We need the piece that joins a walking-and-rowing leg's 25 mm thigh tube to its lift joint; two a year. Distances are from the lift axis, in mm.

The hip between the arms is 44 wide, 27.5 from its middle at the pivot, and its lower corner sweeps radius 28. Lift runs −80° to 40°. The horn's face is 30 from the middle (24 diameter, four M3 on a 16 circle); the bush opposite, 7 outside, sits at 29 to 35.

The tube starts at 65, with a 2.2 cross hole at 80. The knee's 3.6 lead comes up inside it and leaves through a silicone bung for a 12 hole in a 4 thick wall, head 16 × 2. The lead then bends at 11 radius or more toward the pivot's side, where it must be tied. The knee dips, so the tube must stay sealed.

Loads: 6 N·m of lift; walking, 18 N up and 4 N along the body at a foot 360 below the axis.

The lead decides this piece: it must leave the tube's end just where the fork should be strongest. Sintered PA12 lets the fork be a closed box with thickness only where it is needed. The bush seat is reamed.

A bulkhead at the tube's start carries a 16 mm boss, 4 mm long, with the 12 mm hole for the bung. In front of it a slot, 37 × 18 mm, opens the inner face of the box. It is set 9.5 mm toward the pivot's side, so that the lead can bend aside.

Walking twists the fork by 4 N × 0.36 m = 1.4 N·m, and the slot cuts the web that would carry it. The inner web is therefore 4 mm thick round the slot and along both edges into the arms; elsewhere webs are 1.2 mm, or 1.5 mm where the socket stands, and flanges 1.5 mm.

A bridge inside the pivot's arm takes the tie, turned 20° to aim the lead under the pivot. The tube sits 30 mm deep in a 25.4 mm bore, bonded and pinned.

The part in CadQuery (millimetres):

```python
"""Hip fork. Carries the thigh tube of a middle leg. The knee's lead leaves the tube by a seal in a bulkhead, and crosses a rimmed slot to a tie on the pivot's arm.
Z is the lift axis, with the horn on +Z and the pivot on -Z; X runs out along the tube, and Y points down."""

import math
import cadquery as cq

TUBE_D = 25
GLUE_GAP = 0.2
TUBE_BORE = TUBE_D + 2 * GLUE_GAP
WALL, SKIN, EDGE_R, LEAD_IN = 1.5, 1.2, 2, 0.5
CLEAR = 3.4
SPLINE_D = 6
HORN_D = 24
HORN_TOP = 30
HORN_PCD = 16
HORN_SPOTS = [(HORN_PCD / 2 * math.cos(a), HORN_PCD / 2 * math.sin(a)) for a in (math.radians(45 + 90 * k) for k in range(4))]
LEAD_D = 3.6
LEAD_BEND = 11
BRIDGE_L, BRIDGE_T, TUNNEL_W, TUNNEL_H = 7, 1.5, 3.4, 1.5  # a tie runs under a bridge, on which the leads lie
JAW, HORN_PAD_D, DISH_D, DISH_Z = 29, 28, 23, 33
BUSH_D = 7
BUSH_L = 6
BUSH_PAD_D = 13
LINK_H, FORK_IN, FORK_OUT, FORK_R = 30, 32, 39, 8
HIP_FORK_WALLS = (SKIN, WALL)
FORK_VENT, FORK_VENT_X, BUSH_DISH_D = 5, 19, 26  # powder and water leave by the vents
HIP_FORK_REACH, HIP_FORK_BASE, HIP_FORK_END = 38, 19, 95
HIP_FORK_SLOT, HIP_FORK_SLOT_Z = (37, 18), -9.5  # bares the lead's seal, and gives the lead room to bend aside
HIP_FORK_RIM, HIP_FORK_RIM_X = 4, 24  # the inner web is so thick round that slot, and along its edges to so near the axis
ARM_TIE_RUN, ARM_TIE_SKEW = 22, 20  # from that slot the lead slants to its tie, which aims it under the lift's pivot, so that its loop flexes gently
SOCKET_D, SOCKET_ROOT_D, SOCKET_DEPTH, SOCKET_EYE = 28, 29.5, 30, 22
CROSS_PIN_HOLE = 2.2
DRAIN_D, DRAIN_Z = 4, 22
BUNG_D = 12
BUNG_L = 4
BUNG_HEAD_D = 16
BUNG_HEAD_T = 2
MID_TUBE_START = HIP_FORK_END - SOCKET_DEPTH
SEAL_MOUTH = MID_TUBE_START - BUNG_L - BUNG_HEAD_T


def bore(d, depth):
    """A hole from z = 0 down, with its lead-in."""
    return (
        cq.Workplane("XZ")
        .polyline([(0, 0), (d / 2 + LEAD_IN, 0), (d / 2, -LEAD_IN), (d / 2, -depth), (0, -depth)])
        .close()
        .revolve(360, (0, 0), (0, 1))
    )


def bridge(leads):
    """Carries so many leads side by side along X, over a tunnel for their tie."""
    return (
        cq.Workplane("XY")
        .box(BRIDGE_L, leads * LEAD_D, TUNNEL_H + BRIDGE_T, centered=(True, True, False))
        .edges("|Y and >Z")
        .fillet(BRIDGE_T)
        .cut(cq.Workplane("XY").box(TUNNEL_W, leads * LEAD_D, 2 * TUNNEL_H))
    )


def jaw_seats():
    """What a fork's arms lose: the slot that pilots the horn, its screw holes and dish, and the seat of the bush."""
    r = HORN_D / 2 + 0.15
    horn = (
        cq.Workplane("XY", origin=(0, 0, JAW))
        .moveTo(0, -r)
        .threePointArc((r, 0), (0, r))
        .lineTo(-HORN_D, r)
        .lineTo(-HORN_D, -r)
        .close()
        .extrude(HORN_TOP - JAW)
    )
    screws = (
        cq.Workplane("XY", origin=(0, 0, HORN_TOP))
        .circle(SPLINE_D / 2)
        .pushPoints(HORN_SPOTS)
        .circle(CLEAR / 2)
        .extrude(DISH_Z - HORN_TOP)
    )
    dish = cq.Workplane("XY", origin=(0, 0, DISH_Z)).circle(DISH_D / 2).extrude(FORK_OUT - DISH_Z)
    bush_dish = cq.Workplane("XY", origin=(0, 0, -FORK_OUT)).circle(BUSH_DISH_D / 2).extrude(FORK_OUT - JAW - BUSH_L)
    return (
        horn.union(screws)
        .union(dish)
        .union(bore(BUSH_D, BUSH_L).translate((0, 0, -JAW)))
        .union(bush_dish)
    )


def opening(reach, grow):
    """The space between a fork's arms, grown by so much all round."""
    return (
        cq.Workplane("XY")
        .box(2 * (reach + grow), LINK_H, 2 * (FORK_IN + grow))
        .edges("|Y")
        .fillet(FORK_R + grow)
    )


def fork(reach, base, walls, rib_z):
    """Two closed arms on a closed box, which begins at reach from the axis. Ribs cross the box at each arm, and at rib_z, where the socket stands on it."""
    end, (web, flange) = reach + base, walls
    rib_holes = (
        cq.Workplane("XY", origin=(0, 0, -FORK_OUT))
        .moveTo(reach + base / 2, 0)
        .circle(FORK_VENT / 2)
        .moveTo(end - WALL, LINK_H / 2 - flange)
        .circle(DRAIN_D / 2)
        .extrude(2 * FORK_OUT)
    )
    ribs = (
        cq.Workplane("XY")
        .pushPoints([(0, 0, z) for z in (rib_z, -rib_z, FORK_IN - FORK_R / 4, FORK_R / 4 - FORK_IN)])
        .box(2 * end, LINK_H, web)
        .cut(rib_holes)
    )
    room = (
        cq.Workplane("XY")
        .box(end - WALL, LINK_H - 2 * flange, 2 * (FORK_OUT - web), centered=(False, True, True))
        .cut(opening(reach, web))
        .cut(cq.Workplane("XY", origin=(0, 0, -FORK_OUT)).circle(HORN_PAD_D / 2).extrude(2 * FORK_OUT))
        .cut(ribs)
    )
    arm_vents = (
        cq.Workplane("XY", origin=(FORK_VENT_X, 0, -FORK_IN - web))
        .circle(FORK_VENT / 2)
        .extrude(2 * (FORK_IN + web))
    )
    end_vents = (
        cq.Workplane("YZ", origin=(end - WALL, 0, 0))
        .pushPoints([(0, -DRAIN_Z), (0, DRAIN_Z)])
        .circle(FORK_VENT / 2)
        .extrude(WALL)
    )
    horn_pad = cq.Workplane("XY", origin=(0, 0, JAW)).circle(HORN_PAD_D / 2).extrude(FORK_IN - JAW)
    bush_dish = (
        cq.Workplane("XY", origin=(0, 0, -FORK_IN))
        .circle(BUSH_DISH_D / 2)
        .extrude(-(BUSH_L - FORK_IN + JAW - WALL))
    )
    bush_pad = cq.Workplane("XY", origin=(0, 0, -JAW)).circle(BUSH_PAD_D / 2).extrude(-BUSH_L)
    return (
        cq.Workplane("XY", origin=(0, 0, -FORK_OUT))
        .moveTo(0, -LINK_H / 2)
        .lineTo(end, -LINK_H / 2)
        .lineTo(end, LINK_H / 2)
        .lineTo(0, LINK_H / 2)
        .threePointArc((-LINK_H / 2, 0), (0, -LINK_H / 2))
        .close()
        .extrude(2 * FORK_OUT)
        .faces(">X")
        .edges("|Y")
        .fillet(EDGE_R)
        .cut(opening(reach, 0))
        .cut(room)
        .cut(arm_vents)
        .cut(end_vents)
        .union(horn_pad)
        .cut(bush_dish)
        .union(bush_pad)
        .cut(jaw_seats())
    )


def socket(length):
    """A tube socket from its flared root at x = 0 to its mouth at length, with a shoulder for the tube and a hole for the cross pin."""
    seat, outer, inner, root = length - SOCKET_DEPTH, SOCKET_D / 2, TUBE_BORE / 2, SOCKET_ROOT_D / 2
    cross_pin = (
        cq.Workplane("XY", origin=(length - SOCKET_DEPTH / 2, 0, -SOCKET_D / 2 - 1))
        .circle(CROSS_PIN_HOLE / 2)
        .extrude(SOCKET_D + 2)
    )
    return (
        cq.Workplane("XY")
        .polyline([(0, root), (0, inner), (seat - 2 * WALL, inner), (seat - WALL, SOCKET_EYE / 2), (seat, SOCKET_EYE / 2), (seat, inner),
                   (length - LEAD_IN, inner), (length, inner + LEAD_IN), (length, outer), (4 * WALL, outer), (WALL, root)])
        .close()
        .revolve(360, (0, 0), (1, 0))
        .cut(cross_pin)
    )


def socket_fork(reach, base, walls, end):
    """A fork on a tube socket, whose floor is closed."""
    return fork(reach, base, walls, (SOCKET_D - SKIN) / 2).union(
        socket(end - reach - base + WALL).translate((reach + base - WALL, 0, 0))
    )


def hip_fork_rim():
    """Frames the lead's slot inside the hip fork's box, and runs on along both flanges into the arms. It carries the twist of a walking foot past the slot."""
    length, width = HIP_FORK_SLOT
    along_x = (False, True, True)
    start = cq.Workplane("XY", origin=(HIP_FORK_RIM_X, 0, 0))
    frame = (
        start.box(HIP_FORK_REACH, LINK_H, 2 * FORK_OUT, centered=along_x)
        .cut(start.box(HIP_FORK_REACH, width, 2 * FORK_OUT, centered=along_x))
        .union(
            start.box(HIP_FORK_REACH, width, length + 2 * HIP_FORK_RIM, centered=along_x)
            .translate((0, 0, HIP_FORK_SLOT_Z))
        )
    )
    return opening(HIP_FORK_REACH, HIP_FORK_RIM).cut(opening(HIP_FORK_REACH, 0)).intersect(frame)


lead_slot = (
    cq.Workplane("YZ", origin=(HIP_FORK_REACH - EDGE_R, 0, HIP_FORK_SLOT_Z))
    .slot2D(*HIP_FORK_SLOT, 90)
    .extrude(HIP_FORK_BASE + EDGE_R - 4 * WALL)
)
seal_access = (
    cq.Workplane("YZ", origin=(HIP_FORK_REACH + HIP_FORK_BASE, 0, 0))
    .circle(HIP_FORK_SLOT[1] / 2)
    .extrude(-WALL)
)
bulkhead = cq.Workplane("YZ", origin=(MID_TUBE_START, 0, 0)).circle(TUBE_BORE / 2).extrude(-WALL)
seal_boss = cq.Workplane("YZ", origin=(MID_TUBE_START, 0, 0)).circle(BUNG_HEAD_D / 2).extrude(-BUNG_L)
seal_bore = (
    bore(BUNG_D, BUNG_L)
    .rotate((0, 0, 0), (0, 1, 0), -90)
    .translate((MID_TUBE_START - BUNG_L, 0, 0))
)
arm_bridge = (
    bridge(1)
    .translate((ARM_TIE_RUN, 0, 0))
    .rotate((0, 0, 0), (0, 0, 1), 180 - ARM_TIE_SKEW)
    .translate((SEAL_MOUTH - LEAD_BEND, 0, -FORK_IN))
)

result = (
    socket_fork(HIP_FORK_REACH, HIP_FORK_BASE, HIP_FORK_WALLS, HIP_FORK_END)
    .union(hip_fork_rim())
    .cut(lead_slot)
    .cut(seal_access)
    .union(bulkhead)
    .union(seal_boss)
    .cut(seal_bore)
    .union(arm_bridge)
)
```
